A hired-out handling robot is set down in a different hall every few months. This piece ties its base to the concrete. Positions are from the base's centre.

- Robot base: eight M20 bolts on a 660 mm circle, in pairs 8° either side of 45°, 135°, 225° and 315°. They enter from above and reach 20 mm below the base.
- Two 16 mm dowels on a 584 mm circle, at 45° and 225°, half their 40 mm length in each piece.
- The base is hollow and closed on top: its room has a radius of 266 mm at the plate and 227 mm at a height of 140 mm.
- Floor anchors of up to 24 mm.
- Static overturning moment 11,900 Nm in any direction; up to 10,000 Nm of twist from the drive, and about 31,000 Nm in a blow on an end stop.
- Floor space: 1.6 m square.
- Dust and coolant drips.
- 100 a year.

A flat plate does this job, so I laser-cut it from S235 and make the threads and dowel seats in a jig. At 1,400 mm square it stays inside the space. Ignoring the robot's weight, the two far corner anchors then pull 11,900 / (2 × 1.32) = 4.5 kN each.

Corner anchors alone would leave the middle of the plate to bend under the feet. Four more sit on a 450 mm circle in the hollow of the base, 112 mm from the foot bolts, where they hold the plate down close to the pull. So they take most of it: without help from the corners, and with the plate tipping over the near feet, the far two pull 11,900 / (2 × 0.39) = 15 kN each. The anchors are chosen for that, not for 4.5 kN. They go in before the robot is bolted on. All eight holes are 26 mm.

The thickness is 25 mm. It gives the M20 bolts their full 20 mm of thread and the dowels their 20 mm of seat, and it makes the plate about 385 kg. In a blow on an end stop each dowel bears 31,000 / (0.584 × 16 × 20) = 166 MPa at most. The corners have a 20 mm radius, and the upper edge is broken by 0.5 mm for hands. No sling goes round the plate, as the lower edge is sharp and ends up on the floor. It hangs from four M20 lifting eyes in the foot bolts' threads, one at each foot, with 20 to 25 mm of thread so that they don't meet the concrete. Paint keeps the coolant from rusting the plate; threads and dowel seats are masked.

The model, in CadQuery:

```python
"""Floor plate."""

import math
import cadquery as cq

EDGE = 0.5  # lead-in chamfer
PRESS = 0.02
FOOT_DOWEL_D = 16


def polar(radius, angle):
    return radius * math.cos(math.radians(angle)), radius * math.sin(math.radians(angle))


def ring(diameter, count, start=0):
    """Evenly spaced places on a circle."""
    return [polar(diameter / 2, start + 360 * k / count) for k in range(count)]


PLATE_SIDE, PLATE_THICK, PLATE_CORNER = 1400, 25, 20
ANCHOR_HOLE_D = 26  # at the corners, and under the base just inside each foot
ANCHOR_HOLES = [(x, y) for x in (-620, 620) for y in (-620, 620)] + ring(450, 4, 45)
FOOT_ANGLES = (45, 135, 225, 315)
FOOT_BOLT_D, FOOT_BOLT_SPREAD = 660, 8
FOOT_BOLTS = [polar(FOOT_BOLT_D / 2, a + s * FOOT_BOLT_SPREAD) for a in FOOT_ANGLES for s in (-1, 1)]
FOOT_DOWELS = ring(584, 2, FOOT_ANGLES[0])


result = (
    cq.Workplane("XY")
    .box(PLATE_SIDE, PLATE_SIDE, PLATE_THICK, centered=(True, True, False))
    .edges("|Z")
    .fillet(PLATE_CORNER)
    .faces(">Z")
    .edges()
    .chamfer(EDGE)
    .faces(">Z")
    .workplane(origin=(0, 0, PLATE_THICK))
    .pushPoints(FOOT_BOLTS)
    .hole(20)
    .pushPoints(FOOT_DOWELS)
    .hole(FOOT_DOWEL_D - PRESS)
    .pushPoints(ANCHOR_HOLES)
    .cskHole(ANCHOR_HOLE_D, ANCHOR_HOLE_D + 2 * EDGE, 90)
)
```
